This floor of a wall-hung resistor cage lets cool air in and carries a terminal box beneath it.

Points are (mm right of centre, mm from the wall); heights are from the underside.
- Side members: inner faces 334 apart. 4 mm rivets at height 11, depths 22, 72 and 108. M5 hood screws at height 20, depths 12 and 95, need threads.
- Hood front: inner face at depth 178.5.
- Box: 110 wide, depths 11 to 105. M4 screws at (±44.5, 25) and (±44.5, 95).
- Box cover: two hooked tongues, 14 wide and 1.5 thick, at (±22, 105.75).
- Lead grommets for 10 mm holes: (-24, 40), (-10, 48), (6, 48).
- M6 earth stud: (31, 93).
- Lead-clip rivets: (±100, 13), flush below.
- No opening may pass a 12.5 mm ball.
- 1,500 a year.

The panel is a tray of 1.5 mm galvanised steel, punched and then folded. Its side flanges are 28 mm deep and hold the frame rivets and, in 6.4 mm holes, clinch nuts for the hood screws. Lips of 10 mm stiffen front and rear.

Air slots of 10 × 30 mm fill the floor except over the middle of the terminal box, where the sheet stays closed as the box's roof. That leaves 61 slots, or about 18,000 mm² of free inlet.

All seats for the box are punched in the same flat blank: four 4.5 mm screw holes, three grommet holes, a 6.6 mm hole for the stud, and two slots of 15 × 2.1 mm that pass the tongues with 1 mm and 0.6 mm to spare. The clip rivets are countersunk from below, so nothing stands proud there.

CAD program (build123d, mm):

```python
"""Bottom panel. The wall is the plane y = 0, and depths from it run toward -y; the underside is z = 0."""

from build123d import *

SHEET = 1.5
WIDTH = 340
DEPTH = 180
SLOT_L, SLOT_W, SLOT_PITCH = 30, 10, 33
SIDE_PITCH = 13
BORDER = 20
REAR_SCREW_Y, CARRIER_SCREW_Y = -12, -95
INSIDE_X = WIDTH / 2 - SHEET
PANEL_X, PANEL_FLANGE, PANEL_LIP = INSIDE_X - SHEET, 28, 10  # side flanges, front and rear lips
PANEL_REAR = -SHEET
PANEL_FRONT = SHEET + 0.5 - DEPTH
RIVET_HOLE = 4.1
RIVET_HEAD = 7.5
RIVET_CONE = 120
RIVET_INSET, RAIL_RIVET_Y = 11, -22
CLIP_Y = -13
FLOOR_CLIP_X = 100
BOX_W = 110
BOX_BACK = -11
BOX_FRONT = -105
TONGUES = [(x, BOX_FRONT - SHEET / 2) for x in (-22, 22)]  # pushed up and aside, they hook over the bottom
TONGUE_W = 14
TONGUE_SLOT = (TONGUE_W + 1, SHEET + 0.6)
BOX_SCREWS = [(x, y) for x in (-44.5, 44.5) for y in (-25, -95)]
HAT_H = 7.5
POWER_BLOCK, SWITCH_BLOCK = (16, 60, 55, 28), (6, 48, 40, 20)  # wide, long, high, wire entry
TERMINAL_X = {"T1": -27, "T2": -21, "PA": -10, "PB": 6, "PE": 22}
POWER_Y, SIGNAL_Y = (BOX_BACK - SHEET - HAT_H - block[3] for block in (POWER_BLOCK, SWITCH_BLOCK))
GROMMETS = [(TERMINAL_X["PA"], POWER_Y), (TERMINAL_X["PB"], POWER_Y), ((TERMINAL_X["T1"] + TERMINAL_X["T2"]) / 2, SIGNAL_Y)]
GROMMET_HOLE = 10
EARTH_STUD = (31, -93)
STAGGER = 36
CLEAR = {3: 3.4, 4: 4.5, 5: 5.5, 6: 6.6}
CLINCH_HOLE = 6.4
MID_Y = -DEPTH / 2
ROD_Y = (MID_Y - STAGGER / 2, MID_Y + STAGGER / 2)
FLOOR_CLIPS = [(s * FLOOR_CLIP_X, CLIP_Y) for s in (-1, 1)]
DOWN = (Align.CENTER, Align.CENTER, Align.MAX)


def spaced(count, pitch):
    return [(i - (count - 1) / 2) * pitch for i in range(count)]


TOP_SLOTS = [(x, MID_Y + y) for i, y in enumerate(spaced(10, SIDE_PITCH)) for x in spaced(8 + i % 2, SLOT_PITCH)]
BOTTOM_SLOTS = [(x, y) for x, y in TOP_SLOTS if abs(x) > BOX_W / 2 or y < BOX_FRONT - SLOT_W]


def folded(points, t):
    """Section of a folded sheet about its middle line; the inside radius is one thickness."""
    with BuildSketch() as section:
        with BuildLine():
            FilletPolyline(points, radius=1.5 * t)
        trace(line_width=t)
    return section.sketch


def channel(start, end, base, leg, t):
    """A folded U by its outside sizes; the legs rise from the base, or fall if negative."""
    middle = base + (t if leg > 0 else -t) / 2
    a, b = start + t / 2, end - t / 2
    return folded([(a, base + leg), (a, middle), (b, middle), (b, base + leg)], t)


def rivet_seat():
    """The countersunk hole for a rivet, under a face at z = 0."""
    with BuildPart() as seat:
        Cylinder(RIVET_HEAD / 2, SHEET, align=DOWN)
        CounterSinkHole(RIVET_HOLE / 2, RIVET_HEAD / 2, SHEET, RIVET_CONE, mode=Mode.INTERSECT)
    return seat.part


def end_panel(slots):
    """A shallow slotted tray, outer face on z = 0."""
    with BuildPart() as panel:
        with BuildSketch(Plane.XZ.offset(2 * SHEET - PANEL_REAR)):
            add(channel(-PANEL_X, PANEL_X, 0, PANEL_FLANGE, SHEET))
        extrude(amount=PANEL_REAR - PANEL_FRONT - 4 * SHEET)
        with BuildSketch(Plane.YZ):
            add(channel(PANEL_FRONT, PANEL_REAR, 0, PANEL_LIP, SHEET))
        extrude(amount=PANEL_X - 2 * SHEET, both=True)
        with BuildSketch():
            with Locations(slots):
                Rectangle(SLOT_L, SLOT_W)
        extrude(amount=SHEET, mode=Mode.SUBTRACT)
        with BuildSketch(Plane.YZ):
            with Locations((REAR_SCREW_Y, BORDER), (CARRIER_SCREW_Y, BORDER)):
                Circle(CLINCH_HOLE / 2)
            with Locations([(y, RIVET_INSET) for y in (RAIL_RIVET_Y, *ROD_Y)]):
                Circle(RIVET_HOLE / 2)
        extrude(amount=PANEL_X, both=True, mode=Mode.SUBTRACT)
    return panel.part


seat = rivet_seat()
with BuildPart() as panel:
    add(end_panel(BOTTOM_SLOTS))
    with BuildSketch():
        for places, d in ((BOX_SCREWS, CLEAR[4]), (GROMMETS, GROMMET_HOLE), ([EARTH_STUD], CLEAR[6])):
            with Locations(places):
                Circle(d / 2)
        with Locations(TONGUES):
            Rectangle(*TONGUE_SLOT)
    extrude(amount=SHEET, mode=Mode.SUBTRACT)
    with Locations([Plane(at, z_dir=(0, 0, -1)) for at in FLOOR_CLIPS]):
        add(seat, mode=Mode.SUBTRACT)

result = panel.part
```
